- Spreads the load of one leg of a robot stand on a concrete floor, and holds it down.
- The leg is a 150 mm square tube, welded on top. The foot may reach at most 150 mm beyond the leg's two outer faces, and 80 mm beyond the inner ones.
- Two upright ribs, 12 mm thick and 110 mm long, run outward from the middle of the leg's outer faces and are welded on as well.
- Held by M20 floor anchors, whose nuts need a socket.
- Worst load as the robot brakes: 29 kN down or 17 kN up.
- Wet-cleaned floor.
- Four per stand, 1,600 a year.

A flat plate does this: 300 x 300 x 20 mm, laser-cut from S235, tumbled, and painted with the stand. It presses on the floor with 29,000 / 90,000 = 0.3 MPa.

The leg stands 55 mm off centre in both directions, towards the inside of the stand. That leaves 130 mm of plate on the two outer sides for ribs and anchors. The fourth corner lies under the leg, so there are three 22 mm holes, each 105 mm from both centre lines. All three stay clear of the ribs and open to a socket.

Lifting is the harder case. Two anchors on one side take about 11.3 kN at 85 mm from the leg's face. Over the full width of 20 mm plate that is 48 MPa, even without the ribs. The corners are rounded by 12 mm.

The model, in CadQuery:

```python
"""Stand foot."""

import cadquery as cq

CLEARANCE = {3: 3.4, 4: 4.5, 5: 5.5, 6: 6.6, 8: 9, 10: 11, 12: 13.5, 16: 17.5, 20: 22}

FOOT = 300
FOOT_THICKNESS = 20
ANCHORS = [(105, 105), (105, -105), (-105, 105)]

result = (
    cq.Workplane("XY")
    .box(FOOT, FOOT, FOOT_THICKNESS, centered=(True, True, False))
    .edges("|Z")
    .fillet(12)
    .cut(
        cq.Workplane("XY")
        .pushPoints(ANCHORS)
        .circle(CLEARANCE[20] / 2)
        .extrude(FOOT_THICKNESS)
    )
)
```
